- Holds a cable conduit above the wrist motor of a palletizing robot, so that it loops freely down to a box at the arm's end.
- Stands on the forearm, a steel box 125 mm deep with 5 mm plates above and below. Heights are from its underside.
- Foot: on the centre line, 135 mm short of the wrist's axis.
- Wrist motor: 60 mm square on that axis, top at 220 mm.
- Conduit: 25 mm outside, its axis about 440 mm high, tied down at 120 and 290 mm from the foot toward the arm's end.
- Load: the conduit's own few kilograms, and 200 N if someone pulls at the free end.
- It swings with the arm in dusty air. 120 a year.

One bent bar does the work of a post, an arm and a joint between them. I use 20 mm round S235: a 200 N pull straight down at 320 mm makes 64 N m, which is 81 MPa in that section. The worst pull slants down and outward. Its lever about the top of the upper plate is √(320² + 290²) = 432 mm, so it makes 86 N m and 110 MPa, about half the yield strength.

The upright leg is 415 mm long, measured to the middle of the arm. It starts at the forearm's lower plate and passes through the upper one, and is welded to both. The two plates, 120 mm apart, hold it as a couple, where a foot on one 5 mm plate would flex.

The arm reaches 320 mm, so the second tie at 290 mm has bar beyond it. The conduit bends down over the bar's end and rubs there as the arm swings. A sharp cut edge would wear into it, so that edge is rounded to a 3 mm radius before the post is painted. The conduit lies on top, with its axis at the wanted height, and the bar passes 185 mm above the motor. The bend has a 30 mm radius at the bar's middle.

The model, in build123d:

```python
"""Wrist post."""

from functools import cache
from build123d import *

POST_ROD = 20
WRIST_POST_H = 415
WRIST_POST_REACH = 320
WRIST_POST_BEND = 30
WRIST_POST_EDGE = 3  # radius of the free end's edge, where the conduit rubs


def bent_rod(d, corners, bend):
    with BuildPart(mode=Mode.PRIVATE) as rod:
        with BuildLine() as path:
            FilletPolyline(*corners, radius=bend)
        with BuildSketch(Plane(corners[0], z_dir=Vector(corners[1]) - Vector(corners[0]))):
            Circle(d / 2)
        sweep(path=path.line)
    return rod.part


@cache
def make_wrist_post():
    with BuildPart() as post:
        add(bent_rod(POST_ROD, [(0, 0, 0), (0, 0, WRIST_POST_H), (WRIST_POST_REACH, 0, WRIST_POST_H)], WRIST_POST_BEND))
        fillet(post.faces().sort_by(Axis.X)[-1].edges(), WRIST_POST_EDGE)
    return post.part


result = make_wrist_post()
```
